- Quick-change carrier between a press's lower die and its holder.
- Datum: centre of the holder's top face; y to the rear, z up.
- Holder: T-slot along y, neck 11 mm wide; below z −6 it is 18 mm wide and 3 mm high. Its lips begin at y −17.5. A stop pin's front lies at y 17.7. An M5 screw from the right clamps the foot.
- A rail 42 mm in front of the datum limits withdrawal.
- Die: 9 mm wide, 32 mm long, shoulders at z 25. Tang 4.46 mm wide and 10 mm deep, with a cross thread M4, 5.5 mm below the shoulders.
- Contact locator: two M4 screws from the left, y ±10, z 13.
- 25 kN downward at each crimp, up to 1,000 an hour.
- 300 a year.

Die changes happen in a cramped space, so the foot's wings stop at y 4.5. After 22.5 mm of forward travel they are clear of the holder's lips, and the adapter lifts out before it meets the rail.

The body is 35 mm long and 10.85 mm wide, an easy fit in the 11 mm neck. The foot is 2.85 mm high in its 3 mm slot and bears on the slot's floor, so the lips carry no crimp force.

A slot 4.5 mm wide and 17 mm deep takes the tang. A countersunk M4 screw draws the tang onto one cheek. The die's shoulders press on 144 mm²: 25 kN gives 174 N/mm². At the locator threads the cheeks see about 145 N/mm².

With those pressures at every stroke, I mill it from 42CrMo4, harden it, grind the bearing faces and blacken it. Inside corners have 0.5 mm radii against cracks in the quench. So do the two where the wings end at y 4.5 and meet the body: left sharp, they would be where a crack starts. Their radius adds at most 0.5 mm to the 22 mm of travel that square corners would need, and the rail allows 24.5 mm.

The part in build123d (millimetres):

```python
"""Lower adapter."""

from math import radians, sin, tan
from build123d import *

RIGHT, UP = (1, 0, 0), (0, 0, 1)
STANDS = (Align.CENTER, Align.CENTER, Align.MIN)
HANDS = (-1, 1)  # left, right
SUNK_HEAD = 2.24
CLEAR = {3: 3.4, 4: 4.5, 5: 5.5, 6: 6.6, 8: 9}
ROOT_R = 0.5  # inside corners of hardened pieces
UNDERCUT_DEPTH = 0.2
TEE_W = 18
TEE_H = 3
TEE_NECK_H = 6
TEE_PLAY = 0.15
FOOT_W = TEE_W - 0.4
ADAPTER_L = 35
ADAPTER_W = 11
LOWER_ADAPTER_H = 25
ADAPTER_CHAMFER, ADAPTER_LIFT, ADAPTER_SOLE, ADAPTER_LEDGE = 1.5, 1, -TEE_NECK_H - TEE_H, -TEE_NECK_H - TEE_PLAY
LOWER_SLOT = (4.5, 17)
WING_END = 4.5  # the T-foot's wings end here, so an adapter lifts out after 22.5 mm, corner radius included, short of the rail
DIE_SCREW_Z = 5.5
ROOT_RELIEF = 3
LOCATOR_Y, LOCATOR_Z = 10, 12


def rounded(corners):
    """A face through corners (x, y) or (x, y, radius)."""
    points, stops = [Vector(c[0], c[1]) for c in corners], []
    for k, corner in enumerate(corners):
        here, radius = points[k], corner[2] if len(corner) > 2 else 0
        back, on = (points[k - 1] - here).normalized(), (points[(k + 1) % len(points)] - here).normalized()
        half = radians(back.get_angle(on)) / 2
        crown = here + (back + on).normalized() * (radius / sin(half) - radius) if radius else None
        stops.append((here + back * (radius / tan(half)), crown, here + on * (radius / tan(half))))
    edges = []
    for k, (start, crown, end) in enumerate(stops):
        if (start - stops[k - 1][2]).length > 1e-6:
            edges.append(Edge.make_line(stops[k - 1][2], start))
        if crown is not None:
            edges.append(Edge.make_three_point_arc(start, crown, end))
    face = Face(Wire(edges))
    return face if face.normal_at().Z > 0 else -face


def facing(point, way, x_way=None):
    """The place whose z runs that way."""
    return Plane(point, x_dir=x_way, z_dir=way).location


def bore(points, way, d, depth):
    """Flat-bottomed or through holes from points on a face."""
    with Locations(*[facing(p, way) for p in points]):
        Cylinder(d / 2, depth, align=STANDS, mode=Mode.SUBTRACT)


def sink(points, way, d, angle=90):
    with Locations(*[facing(p, way) for p in points]):
        Cone(d / 2, 0, d / 2 / tan(radians(angle / 2)), align=STANDS, mode=Mode.SUBTRACT)


def countersunk(points, way, d, depth):
    bore(points, way, CLEAR[d], depth)
    sink(points, way, SUNK_HEAD * d)


def side_grooves(root, low, high):
    """Along y on both sides, from x = +-root outward; their corners are rounded for the quench."""
    for hand in HANDS:
        x, clear = hand * root, hand * FOOT_W
        extrude(Plane.XZ * rounded([(clear, low), (x, low, ROOT_R), (x, high, ROOT_R), (clear, high)]), ADAPTER_L, both=True, mode=Mode.SUBTRACT)


def adapter_outline(height, spare=0):
    """As seen from the side; spare is left on sole and top for the wheel."""
    end = ADAPTER_L / 2
    return rounded(mirrored([(end, ADAPTER_SOLE - spare), (end, height - ADAPTER_CHAMFER), (end - ADAPTER_CHAMFER - spare, height + spare)]))


def die_adapter(height, neck_w, slot, screw_hand):
    """z = 0 is the holder's face; the T-foot bears on the floor of its slot. The die screw draws the tang onto one cheek."""
    half, neck, cheek, floor = (ADAPTER_W - TEE_PLAY) / 2, (neck_w - TEE_PLAY) / 2, slot[0] / 2, height - slot[1]
    with BuildPart() as adapter:
        extrude(Plane.YZ * adapter_outline(height), FOOT_W / 2, both=True)
        side_grooves(half, ADAPTER_LEDGE, height + 2 * ROOT_R)
        if neck < half:
            side_grooves(neck, ADAPTER_LEDGE, ADAPTER_LIFT)
        side_grooves(neck - UNDERCUT_DEPTH, ADAPTER_LEDGE, ADAPTER_LEDGE + ROOT_RELIEF)  # clears the lips of the T-slot
        for hand in HANDS:
            behind = [(hand * neck, WING_END, ROOT_R), (hand * FOOT_W, WING_END), (hand * FOOT_W, ADAPTER_L), (hand * neck, ADAPTER_L)]  # rounded where wing meets body
            extrude(Pos(0, 0, ADAPTER_SOLE) * rounded(behind), ADAPTER_LEDGE + ROOT_R - ADAPTER_SOLE, dir=UP, mode=Mode.SUBTRACT)
        extrude(Plane.XZ * rounded([(-cheek, height), (-cheek, floor, ROOT_R), (cheek, floor, ROOT_R), (cheek, height)]), ADAPTER_L, both=True, mode=Mode.SUBTRACT)
        countersunk([(screw_hand * half, 0, height - DIE_SCREW_Z)], (-screw_hand, 0, 0), 4, ADAPTER_W)
    return adapter.part


def mirrored(half):
    return [*half, *[(-x, y) for x, y in reversed(half)]]


blank = die_adapter(LOWER_ADAPTER_H, ADAPTER_W, LOWER_SLOT, 1)
with BuildPart() as adapter:
    add(blank)
    bore([(-ADAPTER_W / 2, y, LOWER_ADAPTER_H - LOCATOR_Z) for y in (-LOCATOR_Y, LOCATOR_Y)], RIGHT, 4, ADAPTER_W)  # M4 for a contact locator

result = adapter.part
```
